Behind the face of a toy robot, this shell closes the head and carries its loudspeaker, 28 mm across and 5 mm deep, which must be heard from behind. With x from the middle, y back from the seam with the front shell and z up from the floor, it meets screw pilots in the front shell at x ±19, z 145.3 and x 0, z 98, for 2.3 x 8 mm tapping screws with 4.4 mm heads; a lip on the front shell, 0.7 mm high and 0.85 mm in from the skin, that crosses the seam from z 104.6 to 109.8 and from z 138.2 up; ear discs of 11.7 mm radius centred at z 124, each with a 13.3 mm radius flange 1.3 mm thick from x ±21.7 outward; a crown insert 21 mm wide that reaches y 23.3 with its lower edge at z 146 and has feet out to x ±12.8 at z 152 to 153.3; and a torso deck that grips a neck of 10.5 mm radius between z 92 and 93.6. Half of a 70 N push on the head passes down through it, eight leads climb the neck, and 100,000 are made a year.

Ears and crown have to be held without screws of their own, so the closing of the two head shells does it. I mould this half in ABS along y, with a 1.6 mm wall.

Ribs inside are slotted for the ears' flanges and the crown's feet, which slide in as the shells meet. Under the crown's rear tip the wall stays as a seat that slopes 1 in 4. It leads the tip up and then takes a finger's push on it.

The neck is part of the shell: half a hollow spigot with a flange of 13 mm radius below the deck. The torso traps it, and the leads run up inside. The push on the head lands on the neck's wider shoulder, of 18 mm radius.

A ring with a 28.2 mm bore centres the speaker at z 127, and the speaker's gasket is glued to the step inside the ring, which keeps it there. Thirteen holes of 1.9 mm, all within 11.6 mm of its axis, let the sound out and keep fingers off the cone. The screw heads are sunk in 7 mm tubes.

The model, in CadQuery:

```python
"""Helmet rear."""

import math
import cadquery as cq

WALL = 1.6
RIB = 1.3
WEB, FILL = 1, 3.2  # a web ties a boss to the wall; one that stands within 1 of the wall is joined to it
RIB_SLOPE = math.tan(math.radians(0.7))  # draft of ribs and bosses
GAP = 0.1  # between pieces that lie in one another
LIP_H, REBATE_IN = 0.7, 0.8  # stepped lip at the seams
CLEAR, RECESS_D, TUBE_D, SEAT = 2.5, 4.7, 7.0, 1.4
HEAD_Z, HEAD_R, HEAD_W, HEAD_FULL = 126.5, 30.7, 27.8, 2.35
BAND_W, BAND_H, BAND_EDGE = 17.4, 1.2, 2  # raised band over the top
NECK_R, NECK_Z = 18, 93.6
SPIGOT_R, SPIGOT_FLANGE_R, DECK_Z = 10.5, 13, 92  # the neck's hold in the torso
EAR_Z = 124
EAR_R = 11.7
EAR_BACK, EAR_FLANGE_R = 21.7, 13.3
CROWN = ((10.5, 0), (10.2, 14.5), (4.8, 23.3))  # a quarter of its outline from above
CROWN_BASE = 146
CROWN_FOOT_X, CROWN_FOOT_Y, CROWN_FOOT_Z = 12.8, 4.5, 152
CROWN_SEAT_SLOPE = 0.25  # each tip of the insert rides up a seat in the wall as the helmet closes
HEIGHT = 160
HEAD_SCREWS = ((19, 145.3), (-19, 145.3), (0, 98))
RECESS_NOSE = 8.2  # the upper recesses run out in a step, not a feather edge
SPEAKER_Z, SPEAKER_Y, SOUND_HOLE, SOUND_PITCH = 127, 24.2, 1.9, 5.3


def bearing(a, b):
    return math.degrees(math.atan2(b[1] - a[1], b[0] - a[0]))


def toward(a, angle, far):
    return a[0] + far * math.cos(math.radians(angle)), a[1] + far * math.sin(math.radians(angle))


SPEAKER_D = 28


def post(at, d, small, large):
    """A boss or core pin along y: d across at the station small, and widening by its draft toward large."""
    length = abs(large - small)
    way = cq.Vector(0, math.copysign(1, large - small), 0)
    return cq.Solid.makeCone(d / 2, d / 2 + RIB_SLOPE * length, length, cq.Vector(at[0], small, at[1]), way)


def rib(across, high, small, large):
    """A rib or window of a square section along y, widening by its draft from the station small toward large."""
    (x0, x1), (z0, z1), grow = sorted(across), sorted(high), RIB_SLOPE * abs(large - small)
    ends = [
        [cq.Vector(x, y, z) for x, z in ((x0 - g, z0 - g), (x1 + g, z0 - g), (x1 + g, z1 + g), (x0 - g, z1 + g))]
        for y, g in ((small, 0), (large, grow))
    ]
    a, b = ends
    sides = [[a[i - 1], a[i], b[i], b[i - 1]] for i in range(4)]
    faces = [cq.Face.makeFromWires(cq.Wire.makePolygon(points, close=True)) for points in ends + sides]
    return cq.Solid.makeSolid(cq.Shell.makeShell(faces)).fix()


def full_round(angle, fullness):
    """A point on a unit circle of fullness 2, or on a squarer outline of a higher one."""
    c, s = math.cos(angle), math.sin(angle)
    k = (abs(c) ** fullness + abs(s) ** fullness) ** (-1 / fullness)
    return c * k, s * k


def sunk(sections, depth, centre):
    """The sections of a loft, moved inward square to its surface."""
    out = []
    for i, section in enumerate(sections):
        before, after, last = sections[max(i - 1, 0)], sections[min(i + 1, len(sections) - 1)], len(section) - 1
        out.append([])
        for j, p in enumerate(section):
            along = cq.Vector(0, 1, 0) if j in (0, last) else section[j + 1] - section[j - 1]
            normal = along.cross(after[j] - before[j]).normalized()
            out[-1].append(p + normal * (math.copysign(1, normal.dot(centre - p)) * depth))
    return out


def half_loft(sections, inset, past, centre):
    """A body on one side of the seam y = 0, set in from the skin and running past the seam if it is a shell's room."""
    wires, last = [], len(sections) - 1
    for i, section in enumerate(sunk(sections, inset, centre)):
        points = [list(p.toTuple()) for p in section]
        points[0][1] = points[-1][1] = -past
        for p in points:  # its flat ends have draft, and the sections stay between them
            low = sections[0][0].x + inset + RIB_SLOPE * p[1]
            high = sections[last][0].x - inset - RIB_SLOPE * p[1]
            p[0] = low if i == 0 else high if i == last else min(max(p[0], low + 0.25 * i), high - 0.25 * (last - i))
        curve = cq.Edge.makeSpline([cq.Vector(*p) for p in points], parameters=[float(k) for k in range(len(points))])
        wires.append(cq.Wire.assembleEdges([curve]))
    skin = next(f for f in cq.Solid.makeLoft(wires).Faces() if f.geomType() != "PLANE")
    edges = sorted(skin.Edges(), key=lambda e: abs(e.positionAt(0.5).y + past))
    chords = [cq.Edge.makeLine(e.startPoint(), e.endPoint()) for e in edges[2:]]
    outlines = [[*edges[:2], *chords], *[list(pair) for pair in zip(edges[2:], chords)]]
    flats = [cq.Face.makeFromWires(cq.Wire.assembleEdges(outline)) for outline in outlines]
    return cq.Solid.makeSolid(cq.Shell.makeShell([skin, *flats])).fix()


def band_rise(x, up, creased):
    """The band over the helmet. On the outside its edge rounds down into a crease, which fades toward the brow and the nape."""
    inside = min(max((BAND_W - abs(x)) / BAND_EDGE, 0), 1)
    crisp = creased * min(max(4 * (up - 0.5), 0), 1)
    return BAND_H * max(up, 0) ** 1.5 * (inside + crisp * inside * (1 - inside))


def helmet(inset=0.0, past=0.0):
    sections, creased = [], inset == 0
    angles = [*range(0, 32, 4), *([31, *[33 + k / 2 for k in range(14)], 41] if creased else range(32, 44, 4)), *range(44, 73, 4)]
    for angle in [-a for a in angles[:0:-1]] + angles:
        r, x = full_round(math.radians(angle), HEAD_FULL)
        radius = r * HEAD_R
        section = []
        for t in (j * math.pi / 14 for j in range(15)):
            rise = band_rise(x * HEAD_W, math.cos(t), creased)
            section.append(cq.Vector(x * HEAD_W, radius * math.sin(t), HEAD_Z + radius * math.cos(t) + rise))
        sections.append(section)
    return half_loft(sections, inset, past, cq.Vector(0, 0, HEAD_Z))


def seam_face(inset, start, end):
    """The flat face of the half helmet on its seam, drawn out along y."""
    seam = cq.Workplane(obj=helmet(inset)).faces("<Y").val()
    return cq.Solid.extrudeLinear(seam.translate(cq.Vector(0, start, 0)), cq.Vector(0, end - start, 0))


def outward(at, middle, wide, small, large):
    """A rib from a boss's axis out to the wall, away from the shell's middle."""
    web = rib((0, 6), (-wide / 2, wide / 2), small, large)
    return web.rotate(cq.Vector(0, 0, 0), cq.Vector(0, -1, 0), bearing(middle, at)).translate(cq.Vector(at[0], 0, at[1]))


def screw_bosses(places, middle, web):
    """The tube that sinks the head of each screw. A web ties each to the wall."""
    return [part for at in places for part in (post(at, TUBE_D, 0, 36), outward(at, middle, web, 0, 36))]


def crown_outline(more, start, end):
    quarter = [(x + more, y + more * bool(y)) for x, y in CROWN]
    left = [(x, -y) for x, y in reversed(quarter[1:])] + quarter
    outline = [*left, *[(-x, y) for x, y in reversed(left)]]
    return cq.Workplane("XY", origin=(0, 0, start)).polyline(outline).close().extrude(end - start)


def neck(inset=0.0):
    """The neck, and the flanged spigot under it that the torso's deck holds."""
    top, foot, arc = NECK_Z + 13, DECK_Z - 2, 180
    if inset:
        arc = 360
        profile = [(0, foot - 2), (SPIGOT_R - inset, foot - 2), (SPIGOT_R - inset, NECK_Z + inset), (NECK_R - inset, NECK_Z + inset + 0.5), (NECK_R - inset, top + 1), (0, top + 1)]
    else:
        profile = [(0, foot - 0.6), (SPIGOT_FLANGE_R, foot + 0.3), (SPIGOT_FLANGE_R, DECK_Z - 0.35), (SPIGOT_R, DECK_Z - 0.15), (SPIGOT_R, NECK_Z), (NECK_R, NECK_Z + 0.5), (NECK_R, top), (0, top)]
    # turned about -z, from +x through +y
    return cq.Workplane("XZ").polyline(profile).close().revolve(arc, (0, 0, 0), (0, 1, 0))


def crown_notch():
    """Its floor rises fore and aft, and leaves the wall standing under the insert's tips"""
    floor = [(y, CROWN_BASE - GAP / 2 + CROWN_SEAT_SLOPE * (abs(y) - CROWN[-1][1] - GAP)) for y in (-30, 0, 30)]
    above = cq.Workplane("YZ").polyline([*floor, (30, 190), (-30, 190)]).close().extrude(20, both=True)
    return crown_outline(GAP, 142, 180).intersect(above)


# a ring round the speaker's rim
ring = (
    cq.Workplane(obj=post((0, SPEAKER_Z), SPEAKER_D + 2.6, SPEAKER_Y - 1.8, 34))
    .cut(post((0, SPEAKER_Z), SPEAKER_D + 0.2, SPEAKER_Y, 20))
    .cut(post((0, SPEAKER_Z), SPEAKER_D - 3.4, 36, 20))
)
sound = [(0, SPEAKER_Z), *[toward((0, SPEAKER_Z), 90 * k, SOUND_PITCH) for k in range(4)], *[toward((0, SPEAKER_Z), 45 * k, 2 * SOUND_PITCH) for k in range(8)]]

# slotted for the ears' flanges and the crown's feet
slot = [(0, EAR_BACK + 0.2), (EAR_FLANGE_R - 3, EAR_BACK - 0.15), (EAR_FLANGE_R + GAP, EAR_BACK - 0.05), (EAR_FLANGE_R + GAP, EAR_BACK + RIB + 0.05), (0, EAR_BACK + RIB + 0.6)]
ear_slot = (
    cq.Workplane("XZ", origin=(0, 0, EAR_Z))
    .polyline([(x, r) for r, x in slot])
    .close()
    .revolve(360, (0, 0, 0), (1, 0, 0))
)
ribs = cq.Workplane(obj=rib((CROWN[0][0] + 0.4, CROWN_FOOT_X + 1.2), (CROWN_FOOT_Z - RIB, CROWN_FOOT_Z + 6), 0, 22))
for up in (1, -1):
    ribs = ribs.union(rib((EAR_BACK - 1.5, 30), (EAR_Z + up * (EAR_R + 0.4), EAR_Z + up * (EAR_FLANGE_R + 1.1)), 0, 24))
ribs = (
    ribs.cut(ear_slot)
    .cut(rib((0, CROWN_FOOT_X + GAP), (CROWN_FOOT_Z - 0.05, CROWN_FOOT_Z + RIB + 0.05), CROWN_FOOT_Y + GAP, -1))
    .mirror("YZ", (0, 0, 0), union=True)
)

ear_holes = (
    cq.Workplane("YZ", origin=(EAR_BACK + 0.5, 0, EAR_Z))
    .circle(EAR_R + GAP)
    .extrude(50 - EAR_BACK - 0.5)
    .mirror("YZ", (0, 0, 0), union=True)
)
fittings = [
    *ribs.solids().vals(),
    *screw_bosses(HEAD_SCREWS[:2], (0, HEAD_Z), FILL),
    *screw_bosses(HEAD_SCREWS[2:], (0, HEAD_Z), WEB),
    *ring.solids().vals(),
]
room = (
    cq.Workplane(obj=helmet(WALL, 2))
    .union(neck(WALL))
    .union(ear_holes)
    .union(crown_notch())
    .cut(cq.Workplane().newObject(fittings))
)

shell = cq.Workplane(obj=helmet()).union(neck())

# the rebate that takes the lip of the other half
rebate = cq.Workplane(obj=seam_face(REBATE_IN, -1, LIP_H + GAP)).cut(seam_face(WALL + 0.2, -2, LIP_H + 2))
for low, high in ((NECK_Z + 11, EAR_Z - EAR_R - 2.5), (EAR_Z + EAR_R + 2.5, HEIGHT)):
    span = cq.Workplane(origin=(0, 0, (low + high) / 2)).box(100, 100, high - low + 2 * GAP)
    shell = shell.cut(rebate.intersect(span))

screw_holes = cq.Workplane("XZ").pushPoints(HEAD_SCREWS).circle(CLEAR / 2).extrude(2, both=True)
recesses = [post(at, RECESS_D, SEAT, 45) for at in HEAD_SCREWS]
recess_noses = [outward(at, (0, HEAD_Z), 2.6, RECESS_NOSE, 36) for at in HEAD_SCREWS[:2]]
sound_holes = cq.Workplane("XZ", origin=(0, SPEAKER_Y, 0)).pushPoints(sound).circle(SOUND_HOLE / 2).extrude(SPEAKER_Y - 36)

result = (
    shell.cut(room)
    .cut(screw_holes)
    .cut(cq.Workplane().newObject(recesses + recess_noses))
    .cut(sound_holes)
)
```
